Each side of a small robot has a swinging arm that carries a short track, 6,000 arms a year. Datum: x 0 on the pivot, z 0 on the thrust washer beside it, z outward.

Pivot: a steel shaft 4.96 mm thick, with two flats 3.96 mm apart and parallel to the arm. They start with a ledge at z 0 and run to z 17. An M3 thread crosses the shaft at z 10, square to the flats.

Tip: an axle at x 97 turns in two ball bearings of 5 x 11 x 5 mm, at z 1 to 6 and z 10 to 15. Their outer rings sit in the arm.

The track's sprockets, 51 mm across, reach to z -1, and their middle is at z -9.5. The drive gives 1.62 N m, normally shared by two arms. That is 8.4 N at each tip, and double if one arm is caught. Indoor use, with knocks.

Bosses at both ends, a stiff plate between them and 6,000 a year call for one moulding. PA6 with 30 % glass stands the knocks.

The plate is 2 mm thick and tapers from 36 to 29 mm. Three windows leave a rail 10.5 mm wide along each edge, and each rail carries a rib 3.5 mm high. The track lies behind the plate, so a force from the floor twists it, and short braces tie both bosses to the rails.

The pivot bore grips the flats over 8 mm with 0.1 mm of play, and a cross screw takes that up. With the load shared, the flats see about 70 MPa on average beside the screw hole. One arm alone would see double, which must be tested.

The shaft's ledges stop the arm at z 0, on a strip 0.39 mm wide beside each flat. The bore's inner mouth therefore has a sharp edge: a 0.3 mm chamfer there would leave them only 0.09 mm to bear on.

The tip boss holds the bearings with 0.06 mm of interference in walls 2 mm thick. They are pressed in from both sides against a lip.

The arm is symmetrical about its length, with a screw seat on each side of the pivot boss. One mould so makes left and right.

The part in CadQuery (millimetres):

```python
"""Arm. One moulding from the pivot at x = 0 to the tip axle: a plate with two ribs and two bosses toward +z; z = 0 is the collars' end."""

import math
import cadquery as cq

SPAN = 97  # between the axles of a track
DRAFT, ROOT_R = 1, 0.6  # of every moulding's walls and inside corners
M3_CLEAR = 3.4
SHAFT_D = 5
SHAFT_FLATS = 4
SHAFT_PLAY = 0.04
FLAT_R = (SHAFT_FLATS - SHAFT_PLAY) / 2
CHAMFER = 0.3
ARM_T, ARM_ROOT_R, ARM_TIP_R = 2, 18, 14.5
ARM_WINDOWS = ((10, 31.5), (33.5, 57.5), (59.5, 84))  # from and to, along the arm
ARM_RAIL, ARM_WINDOW_R = 10.5, 2.5
RIB_FROM, RIB_TO, RIB_W, RIB_CREST, RIB_H, RIB_RAMP = 8, 87, 4.5, 2, 3.5, 3.5
ARM_TAPER = math.degrees(math.asin((ARM_ROOT_R - ARM_TIP_R) / SPAN))
BOSS_H, ROOT_BOSS_D, TIP_BOSS_D = 10, 12, 15
ARM_HOLE_ANGLES = (-90, -45, 45, 90)
ROOT_SLOT_R, ROOT_SLOT_L, ROOT_SLOT_W = 13, 4.5, 2.5
TIP_HOLE_R, TIP_HOLE_D = 10.5, 2.5
COLLAR_H = 3  # both bosses run on behind the plate
BRACE_L, BRACE_T, BRACE_H = 20, 1.6, 2.5  # two behind each boss tie it to the rails
PAD_R, PAD_W = 7.5, 6.5  # a seat for the cross screw on each side of the root boss, so that one arm serves left and right
HUB_PLAY, HUB_LAND = 0.1, 8  # the root boss fits the shaft's end over this length, and the cross screw takes up the play
BOSS_L = COLLAR_H + ARM_T + BOSS_H
HUB_SCREW_Z = BOSS_L - BOSS_H / 2
BEARING_D, BEARING_W, BEARING_LIP_D = 11, 5, 9.4  # 685
BEARING_SEAT_D = BEARING_D - 0.06
BEARINGS_Z = (1, BOSS_L - BEARING_W)  # one goes in from each side of the tip boss, against a lip
SIDES = (-1, 1)  # right, left
LEAN = math.tan(math.radians(DRAFT))


def polar(radius, angle):
    return radius * math.cos(math.radians(angle)), radius * math.sin(math.radians(angle))


def arm_edge(x):
    """Half the arm's width at x."""
    return ARM_ROOT_R / math.cos(math.radians(ARM_TAPER)) - x * math.tan(math.radians(ARM_TAPER))


def arm_window(x0, x1):
    return [(x0, ARM_RAIL - arm_edge(x0)), (x1, ARM_RAIL - arm_edge(x1)), (x1, arm_edge(x1) - ARM_RAIL), (x0, arm_edge(x0) - ARM_RAIL)]


def arm_rib():
    """Stands on z = 0, along x, with a ramp at each end."""
    run = (RIB_TO - RIB_FROM) / 2
    ramps = (
        cq.Workplane("XZ")
        .polyline([(-run, 0), (run, 0), (run - RIB_RAMP, RIB_H), (RIB_RAMP - run, RIB_H)])
        .close()
        .extrude(RIB_W, both=True)
    )
    return (
        cq.Workplane("YZ")
        .polyline([(-RIB_W / 2, 0), (RIB_W / 2, 0), (RIB_CREST / 2, RIB_H), (-RIB_CREST / 2, RIB_H)])
        .close()
        .extrude(run, both=True)
        .intersect(ramps)
    )


def arm_openings():
    """Windows, slots and holes, from the plate's outer face at z = 0 up through it."""
    openings = (
        cq.Workplane("XY")
        .pushPoints([(SPAN + x, y) for x, y in (polar(TIP_HOLE_R, a) for a in ARM_HOLE_ANGLES)])
        .circle(TIP_HOLE_D / 2)
        .extrude(ARM_T, taper=DRAFT)
    )
    for x0, x1 in ARM_WINDOWS:
        corners = arm_window(x0, x1)
        window = cq.Sketch().polygon([*corners, corners[0]]).vertices().fillet(ARM_WINDOW_R)
        openings = openings.union(cq.Workplane("XY").placeSketch(window).extrude(ARM_T, taper=DRAFT))
    for a in ARM_HOLE_ANGLES:
        openings = openings.union(
            cq.Workplane("XY")
            .moveTo(*polar(-ROOT_SLOT_R, a))
            .slot2D(ROOT_SLOT_L, ROOT_SLOT_W, a)
            .extrude(ARM_T, taper=DRAFT)
        )
    return openings


ARM_BOSSES = ((0, ROOT_BOSS_D, 1), (SPAN, TIP_BOSS_D, -1))  # place, diameter, and the way to the arm's middle
ARM_FACE = COLLAR_H + ARM_T


def arm_back():
    """Collars and braces, from the plate's inner face at z = 0 up"""
    back = cq.Workplane("XY")
    for x, d, way in ARM_BOSSES:
        collar = cq.Solid.makeCone(d / 2 + COLLAR_H * LEAN, d / 2, COLLAR_H, cq.Vector(x, 0, 0))
        x1 = x + way * BRACE_L
        y0, y1 = d / 2 - BRACE_T, arm_edge(x1) - ARM_RAIL / 2
        brace = (
            cq.Workplane("XY")
            .moveTo((x + x1) / 2, (y0 + y1) / 2)
            .slot2D(math.hypot(x1 - x, y1 - y0) + BRACE_T, BRACE_T, math.degrees(math.atan2(y1 - y0, x1 - x)))
            .extrude(BRACE_H, taper=DRAFT)
        )
        back = back.union(collar).union(brace).union(brace.mirror("XZ"))
    return back


root, tip = polar(ARM_ROOT_R, 90 - ARM_TAPER), polar(ARM_TIP_R, 90 - ARM_TAPER)
rib, back, openings = arm_rib(), arm_back(), arm_openings()
rib_x, pad_foot = (RIB_FROM + RIB_TO) / 2, PAD_W / 2 + BOSS_H / 2 * LEAN
seat, lip, (inner, outer) = BEARING_SEAT_D / 2, BEARING_LIP_D / 2, BEARINGS_Z
bearing_bore = (
    cq.Workplane("XZ", origin=(SPAN, 0, 0))
    .polyline([
        (0, 0), (0, BOSS_L), (seat + CHAMFER, BOSS_L), (seat, BOSS_L - CHAMFER), (seat, outer), (lip + (outer - inner - BEARING_W) * LEAN, outer),
        (lip, inner + BEARING_W), (seat, inner + BEARING_W), (seat, inner), (seat + CHAMFER, 0),
    ])
    .close()
    .revolve(360, (0, 0, 0), (0, 1, 0))
)

arm = (
    cq.Workplane("XY", origin=(0, 0, COLLAR_H))
    .moveTo(root[0], -root[1])
    .lineTo(SPAN + tip[0], -tip[1])
    .threePointArc((SPAN + ARM_TIP_R, 0), (SPAN + tip[0], tip[1]))
    .lineTo(*root)
    .threePointArc((-ARM_ROOT_R, 0), (root[0], -root[1]))
    .close()
    .extrude(ARM_T, taper=DRAFT)
)
for side in SIDES:
    arm = arm.union(
        rib.rotate((0, 0, 0), (0, 0, 1), -side * ARM_TAPER)
        .translate((rib_x, side * (arm_edge(rib_x) - ARM_RAIL / 2), ARM_FACE))
    )
for x, d, _ in ARM_BOSSES:
    arm = arm.union(cq.Solid.makeCone(d / 2 + BOSS_H * LEAN, d / 2, BOSS_H, cq.Vector(x, 0, ARM_FACE)))
arm = arm.faces(">Z").edges().chamfer(CHAMFER)

pads = (
    cq.Workplane("XZ")
    .moveTo(-pad_foot, ARM_FACE)
    .lineTo(pad_foot, ARM_FACE)
    .lineTo(PAD_W / 2, HUB_SCREW_Z)
    .threePointArc((0, HUB_SCREW_Z + PAD_W / 2), (-PAD_W / 2, HUB_SCREW_Z))
    .close()
    .extrude(PAD_R, both=True)
)
arm = arm.union(pads)
arm = arm.union(back.rotate((0, 0, 0), (1, 0, 0), 180).translate((0, 0, COLLAR_H)))

plate = sorted(arm.faces("|Z").vals(), key=lambda face: face.Area())[-2:]
arm = arm.newObject([edge for face in plate for foot in face.innerWires() for edge in foot.Edges()]).fillet(ROOT_R)
arm = arm.cut(openings.rotate((0, 0, 0), (1, 0, 0), 180).translate((0, 0, ARM_FACE)))

# the shaft's two flats carry the torque
bore_r, bore_w, bore_z = (SHAFT_D - SHAFT_PLAY + HUB_PLAY) / 2, 2 * FLAT_R + HUB_PLAY, BOSS_L - HUB_LAND
bore = (
    cq.Workplane("XY", origin=(0, 0, bore_z))
    .circle(bore_r)
    .extrude(HUB_LAND)
    .intersect(cq.Workplane("XY", origin=(0, 0, bore_z)).rect(2 * SHAFT_D, bore_w).extrude(HUB_LAND))
)
# no chamfer at its mouth, where the shaft's ledges bear
flare = bore_z * math.tan(math.radians(DRAFT / 2))
mouth = (
    cq.Workplane("XY")
    .circle(bore_r + flare)
    .extrude(bore_z, taper=DRAFT / 2)
    .intersect(cq.Workplane("XY").rect(2 * SHAFT_D, bore_w + 2 * flare).extrude(bore_z, taper=DRAFT / 2))
)
cross_hole = cq.Workplane("XZ", origin=(0, 0, HUB_SCREW_Z)).circle(M3_CLEAR / 2).extrude(PAD_R, both=True)
arm = arm.cut(bore).cut(mouth).cut(cross_hole)
arm = arm.cut(bearing_bore)  # two 685 bearings are pressed in

result = arm
```
